Two white LEDs on a board in the nose of a toy quadcopter shine forward through a slot between the body's two shells. Please design the window that fills it.

In mm, x tailward, z up from the floor, y from the centreline: the slot runs from z 28.5 to 30.3 and wraps round the nose as far back as x −43.9 on both sides. In plan the body's outside has corners at (−48, ±12) and (−43, ±16.7) at z 33, and leans outward by 3° below that. The body wall is 1.0 thick. Two ribs of the upper shell stand behind the slot at y ±7.4, with their front ends at x −46. The LED board's front edge is at x −45.2.

The window must not fall out or be pushed in, and the unlit LEDs shouldn't show. It is fitted into the upper shell before the lower one closes. 100,000 a year.

The shells close above and below the slot, so the window can be trapped without glue or screws. It is a flat band, 1.7 mm high, with 0.05 mm of room above and below. It is moulded in smoked PC, which hides the LEDs until they light and survives a blow on the nose.

The band follows the nose's outline and is 2.0 mm thick. Its face lies at most about 0.14 mm behind the leaning wall, so no edge stands proud. Its back is at x −46.1, just ahead of the two ribs, which take a push from the front.

To stop it falling forward, each end carries a thinner tab, 0.95 mm thick, that runs on behind the body wall to x −41. That puts almost 3 mm of tab behind the wall on each side. Every side face stands upright, so a simple two-part mould makes it, and the gate can sit on a hidden tab.

CAD program (FreeCAD, mm):

```python
"""Nose lens."""

import FreeCAD as App
import Part
from FreeCAD import Vector

TAIL_X, NOSE_X = 30.4, -48
OUTLINE = [(TAIL_X, 8.7), (28, 12.6), (-8, 14.1), (-16.6, 20.4), (-43, 16.7), (NOSE_X, 12)]
FRONT_SEAM_Z = 28.5
NOSE_WINDOW_X, NOSE_WINDOW_TOP, NOSE_LENS_END = -43.9, 30.3, -41

bottom = FRONT_SEAM_Z + 0.05
height = NOSE_WINDOW_TOP - FRONT_SEAM_Z - 0.1


def both_sides(half):
    return [*half, *((x, -y) for x, y in reversed(half))]


def grown(points, by):
    """An anticlockwise polygon with every side moved outward."""
    normals = []
    for a, b in zip(points, points[1:] + points[:1]):
        side = Vector(b[0] - a[0], b[1] - a[1], 0).normalize()
        normals.append(Vector(side.y, -side.x, 0))
    return [Vector(p[0], p[1], 0) + (m + n) * (by / (1 + m.dot(n)))
            for p, m, n in zip(points, normals[-1:] + normals, normals)]


def prism(points):
    corners = [Vector(p.x, p.y, bottom) for p in points]
    face = Part.Face(Part.makePolygon(corners + corners[:1]))
    return face.extrude(Vector(0, 0, height))


def band(outer, inner, end):
    ring = prism(grown(both_sides(OUTLINE), outer)).cut(prism(grown(both_sides(OUTLINE), inner)))
    x0 = NOSE_X - 5
    return ring.common(Part.makeBox(end - x0, 50, height, Vector(x0, -25, bottom)))


lens = band(0.1, -1.9, NOSE_WINDOW_X - 0.1)
lens = lens.fuse(band(-0.95, -1.9, NOSE_LENS_END))  # tabs behind the wall

result = lens.removeSplitter()
Part.show(result)
```
